- Bottom closure of a servo case; it also supports the circuit board.
- Datum: middle of the 40.5 × 20 mm footprint at the upper rim, where a metal ring with 17.65 mm inside width rests on it.
- Motor: 17 mm can at x 10.45, ending 2 mm below the rim. Its rear bush reaches 2.9 mm below, its solder tags 2.7 mm.
- Board: 17.1 mm wide, x −15.5 to 0.4, with a tongue 10.4 mm wide that runs on to x −18.8; underside 2.8 mm above the rim.
- Four 2 mm screws on 36 × 15.5 mm clamp the case from below. Heads 3.5 mm across bear 3.8 mm below the rim and end 5 mm below it.
- A flat lead leaves at the −x end, centred 1.4 mm below the rim, in a rubber sleeve that needs an opening 6.4 × 2.8 mm.
- Damp air, no water.
- 50,000 a year.

This is a shallow PC tray, moulded with its parting line at the rim. The core forms the hollow, the lead notch and the screw holes, so nothing is cut afterwards.

The floor is 1.2 mm thick. Under the motor a 0.2 mm deep dish leaves 0.9 mm below the solder tags, and the wall stands 0.3 mm clear of the can. The cap therefore never pushes on the motor when the screws pull up.

Four ribs rise 2.8 mm above the rim. Their tops carry the board, and their outer faces fit inside the ring with about 0.1 mm to spare on each side, which lines the two up across their width during assembly. Lengthwise the screws do that.

The corners are cut back 0.8 mm for the screw heads, which stand 0.4 mm proud of the underside. The notch for the lead is open at the rim, so the rubber sleeve drops in and the ring closes it. The outside tapers by 3° and ends in a rounded lower edge.

CAD program (CadQuery, mm):

```python
"""Bottom cap. The rim, from which the brief measures, is at z = 5 here; the screw heads end at z = 0."""

import cadquery as cq

case_l, case_w, corner_r = 40.5, 20, 1.5
draft = 0.5
cap_z = 0.4
band_z = 5
cap_taper, cap_edge_r = 3, 1.2
wall = 1.25
inner_l, inner_w = 38.3, case_w - 2 * wall
screw_pitch = (36, 15.5)
screw_head_d, screw_head_h = 3.5, 1.2
screw_hole_d = 2.2
post_r = 2.15
output_x = -10
output_centres, train_centres = 11.15, 9.3
middle_x = output_x + output_centres
motor_x = middle_x + train_centres
finger_xs = (-13.5, -1.5)
finger_t = 1.3
finger_y = 7.3
floor_t, notch_w, notch_h, dish_d, dish_depth = 1.2, 6.4, 2.8, 15.6, 0.2
can_room, can_room_z = 0.3, 2.4  # round the motor in the cap
floor_z = cap_z + floor_t
motor_d = 17
board_z = 7.8
post_pitch = (screw_pitch[0] + 3, screw_pitch[1] + 3)  # the screw posts, run into the corners of the case
rim_down = cq.Plane(origin=(0, 0, band_z), xDir=(1, 0, 0), normal=(0, 0, -1))


def level(z):
    return cq.Workplane("XY", origin=(0, 0, z))


def cap_room():
    """The hollow of the bottom cap."""
    x, y = screw_pitch[0] / 2, screw_pitch[1] / 2
    outline = (
        cq.Sketch()
        .rect(inner_l, inner_w)
        .rarray(*post_pitch, 2, 2)
        .rect(2 * post_r + 3, 2 * post_r + 3, mode="s")
        .reset()
        .vertices(cq.selectors.BoxSelector((-x, -y, -1), (x, y, 1)))
        .fillet(post_r)
    )
    return (
        cq.Workplane(rim_down)
        .placeSketch(outline)
        .extrude(band_z - floor_z, taper=2 * draft)
        .faces("<Z")
        .edges()
        .fillet(0.4)
    )


cap = (
    cq.Workplane(rim_down)
    .placeSketch(cq.Sketch().rect(case_l, case_w).vertices().fillet(corner_r))
    .extrude(band_z - cap_z, taper=cap_taper)
    .faces("<Z")
    .edges()
    .fillet(cap_edge_r)
)

head_r = screw_head_d / 2 + 0.2
head_room = (
    level(0)
    .rarray(*post_pitch, 2, 2)
    .rect(2 * head_r + 3, 2 * head_r + 3)
    .extrude(screw_head_h)
    .edges("|Z")
    .fillet(head_r)
)
cap = cap.cut(head_room).cut(cap_room())

# clears the motor's rear bush and solder joints
cap = cap.cut(level(floor_z - dish_depth).center(motor_x, 0).circle(dish_d / 2).extrude(dish_depth))
cap = cap.cut(
    level(can_room_z)
    .center(motor_x, 0)
    .circle(motor_d / 2 + can_room)
    .extrude(band_z - can_room_z, taper=-draft)
)

# Ribs that pilot the lower ring and carry the board
cap = cap.union(
    level(floor_z)
    .pushPoints([(x, side * (finger_y + 0.9)) for x in finger_xs for side in (-1, 1)])
    .rect(finger_t + 0.1, 1.9)
    .extrude(band_z - floor_z, taper=draft)
)
cap = cap.union(
    level(band_z)
    .pushPoints([(x, side * (finger_y + inner_w / 2 - 0.05) / 2) for x in finger_xs for side in (-1, 1)])
    .rect(finger_t, inner_w / 2 - 0.05 - finger_y)
    .extrude(board_z - band_z, taper=draft)
)

# for the strain relief
cap = cap.cut(
    level(band_z - notch_h)
    .center(-case_l / 2, 0)
    .box(4 * wall, notch_w, notch_h, centered=(True, True, False))
)
cap = cap.cut(
    level(screw_head_h)
    .rarray(*screw_pitch, 2, 2)
    .circle(screw_hole_d / 2)
    .extrude(band_z - screw_head_h, taper=-draft)
)

result = cap
```
